Inside the lid of a thermal cycler, each of two friction hinges ends in a knurled 6 mm shaft that has to be joined to the lid's 3 mm floor plate. The shaft's axis runs 17 mm above the plate's upper face, and the shaft reaches 17 mm out from the side of the fixed hinge mount; the plate has two holes for countersunk M4 × 10 screws from below, 10 mm out from the mount, one 19 mm in front of the axis and one 1 mm behind it. The lid's rear wall leaves 7.9 mm behind the axis, the hinge resists turning with 2,500 N mm, a hand forcing the open lid against its stop loads the shaft with 180 N along the plate, and production takes 6,000 pieces a year.

A friction torque of 2,500 N mm has to pass from a thin shaft into a flat plate. A plain block does this, and it is sawn from aluminium 6063 flat bar, then reamed and tapped, with no tooling of its own.

It is 15 mm wide, 32 mm long and 25 mm high. The width leaves 2.5 mm to the fixed mount and gives the shaft 14.5 mm of grip. At the surface of the 6 mm bore the torque makes a shear of 2,500 / 3 / (π × 6 × 14.5) = 3 MPa.

The bore is not central: it lies 9 mm behind the middle, which keeps the block's rear end 0.9 mm off the lid's wall. Most of the length runs forward, so the two M4 threads can be 20 mm apart, and the 180 N pulls on one with 180 × 17 / 20 = 153 N. They are 8 mm deep, and their drilled ends stop 3.9 mm below the bore.

CAD program (FreeCAD, mm):

```python
"""Hinge leaf, from the middle of its underside: x along the shaft, y to the lid's rear, z up from the floor plate.

The shaft's axis lies at y = 9, z = 17. HINGE_Y, HINGE_Z, LID_Z and LEAF_AT are places in the whole lid as it lies shut; only their differences count here.
"""

import FreeCAD as App
import Part
from FreeCAD import Vector

HINGE_Y = 111
HINGE_Z = 233
LID_Z = 213
UNDER_T = 3
COVER_Z = LID_Z + UNDER_T
LEAF, LEAF_AT, LEAF_SCREWS = (15, 32, 25), (73, 102), (-10, 10)


def pitch_of(d):
    return {3: 0.5, 4: 0.7, 5: 0.8}[d]


def tapped(shape, d, depth, spots):
    """Blind threads, drilled three pitches deeper."""
    for x, y in spots:
        at = Vector(x, y, 0)
        shape = shape.cut(Part.makeCylinder(d / 2, depth, at))
        shape = shape.cut(Part.makeCylinder((d - pitch_of(d)) / 2, depth + 3 * pitch_of(d), at))
    return shape


leaf = Part.makeBox(*LEAF, Vector(-LEAF[0] / 2, -LEAF[1] / 2, 0))
leaf = leaf.cut(Part.makeCylinder(
    6 / 2, 2 * LEAF[0], Vector(-LEAF[0], HINGE_Y - LEAF_AT[1], HINGE_Z - COVER_Z), Vector(1, 0, 0)))
leaf = tapped(leaf, 4, 8, [(0, y) for y in LEAF_SCREWS])

result = leaf.removeSplitter()
Part.show(result)
```
